Four equal plates, two below and two above, clamp a layer of toy bricks into a deck. Each must work with common bricks on both faces.

Take the middle of the underside as datum. On top go 2 × 4 studs at 8 mm pitch, 4.8 mm across and 1.7 high. Underneath, the plate accepts the same pattern of studs. The stacking height without studs is 3.2 mm, and neighbouring bricks stand on the same 8 mm grid on all sides, so the plate has to keep within 16 × 32 mm.

The studs alone hold the deck together while a child lifts the toy by it and presses more bricks on. It must go on and come off by hand, many times. Yearly need is 200,000.

The grid allows 16 × 32 mm; the plate is 15.8 × 31.8, so neighbours don't jam. Outside, pitch, studs and height are given, and the design lies in the grip underneath.

Each stud is held between the outer wall and round posts that stand between the studs. Wall and post together leave 0.08 mm less than the stud's diameter. The stud touches them only along lines, so this holds yet still parts by hand. The gripping zone is straight for its 2 mm.

The three posts are 6.6 mm across. Solid, they would be the thickest spots and sink as they cool, so each has a 4.6 mm hole right through, which leaves a wall of 1 mm. The roof is 1.1 mm.

ABS keeps the close sizes that a stud grip needs and is stiff. The plate is injection moulded, parted and gated at its rim.

CAD program (FreeCAD, mm):

```python
"""Deck plate."""

import FreeCAD as App
import Part
from FreeCAD import Vector
from math import hypot, radians, tan

RIB_DRAFT = 0.6  # ribs, bores and bricks
GRIP = 0.08  # studs, which touch thin walls along lines
PITCH = 8
STUD_D = 4.8
STUD_H = 1.7
PLATE_H = 3.2
BRICK_GAP, BRICK_ROOF, STUD_SEAT, PLATE_HOLE_D = 0.1, 1.1, 2.0, 4.6
DECK_ROWS = 4


def slope(angle):
    return tan(radians(angle))


def grid(shape, across, along, z=0):
    """Copies of a shape, one pitch apart and centred on the origin."""
    return [
        shape.translated(Vector((i - (across - 1) / 2) * PITCH, (j - (along - 1) / 2) * PITCH, z))
        for i in range(across)
        for j in range(along)
    ]


def rectangle(width, length, z):
    x, y = width / 2, length / 2
    return Part.makePolygon([
        Vector(-x, -y, z), Vector(x, -y, z), Vector(x, y, z), Vector(-x, y, z), Vector(-x, -y, z),
    ])


def rounded_rectangle(width, length, radius, z):
    x, y = width / 2, length / 2
    cx, cy = x - radius, y - radius
    up = Vector(0, 0, 1)
    return Part.Wire([
        Part.makeLine(Vector(-cx, -y, z), Vector(cx, -y, z)),
        Part.makeCircle(radius, Vector(cx, -cy, z), up, 270, 360),
        Part.makeLine(Vector(x, -cy, z), Vector(x, cy, z)),
        Part.makeCircle(radius, Vector(cx, cy, z), up, 0, 90),
        Part.makeLine(Vector(cx, y, z), Vector(-cx, y, z)),
        Part.makeCircle(radius, Vector(-cx, cy, z), up, 90, 180),
        Part.makeLine(Vector(-x, cy, z), Vector(-x, -cy, z)),
        Part.makeCircle(radius, Vector(-cx, -cy, z), up, 180, 270),
    ])


def fillet_top(shape, radius, z):
    return shape.makeFillet(radius, [e for e in shape.Edges if e.CenterOfMass.z > z - 0.01])


def brick_skin(across, along, high):
    width, length = across * PITCH - 2 * BRICK_GAP, along * PITCH - 2 * BRICK_GAP
    inset = high * slope(RIB_DRAFT)
    skin = Part.makeLoft([
        rounded_rectangle(width, length, 0.7, 0),
        rounded_rectangle(width - 2 * inset, length - 2 * inset, 0.7 - inset, high),
    ], True, True)
    skin = fillet_top(skin, 0.4, high)
    stud = fillet_top(Part.makeCylinder(STUD_D / 2, STUD_H), 0.25, STUD_H)
    return skin.fuse(grid(stud, across, along, high)).removeSplitter()


def post(d, high):
    """What stands between the studs inside a brick."""
    rest = high - STUD_SEAT
    pillar = Part.makeCylinder(d / 2, STUD_SEAT)
    return pillar.fuse(Part.makeCone(d / 2, d / 2 + rest * slope(RIB_DRAFT), rest, Vector(0, 0, STUD_SEAT)))


def brick_room(across, along, high):
    """The hollow of a brick: a straight seat that grips the studs, and draft above it."""
    seat, rest = STUD_D - GRIP, high - BRICK_ROOF - STUD_SEAT
    width, length = (across - 1) * PITCH + seat, (along - 1) * PITCH + seat
    inset = rest * slope(RIB_DRAFT)
    room = Part.makeBox(width, length, STUD_SEAT, Vector(-width / 2, -length / 2, 0))
    room = room.fuse(Part.makeLoft([
        rectangle(width, length, STUD_SEAT),
        rectangle(width - 2 * inset, length - 2 * inset, STUD_SEAT + rest),
    ], True, True))
    return room.cut(grid(post(hypot(PITCH, PITCH) - seat, high), across - 1, along - 1))


plate = brick_skin(2, DECK_ROWS, PLATE_H)
plate = plate.cut(brick_room(2, DECK_ROWS, PLATE_H))
hole = Part.makeCone(PLATE_HOLE_D / 2 + PLATE_H * slope(RIB_DRAFT), PLATE_HOLE_D / 2, PLATE_H)
plate = plate.cut(grid(hole, 1, DECK_ROWS - 1))

result = plate.removeSplitter()
Part.show(result)
```
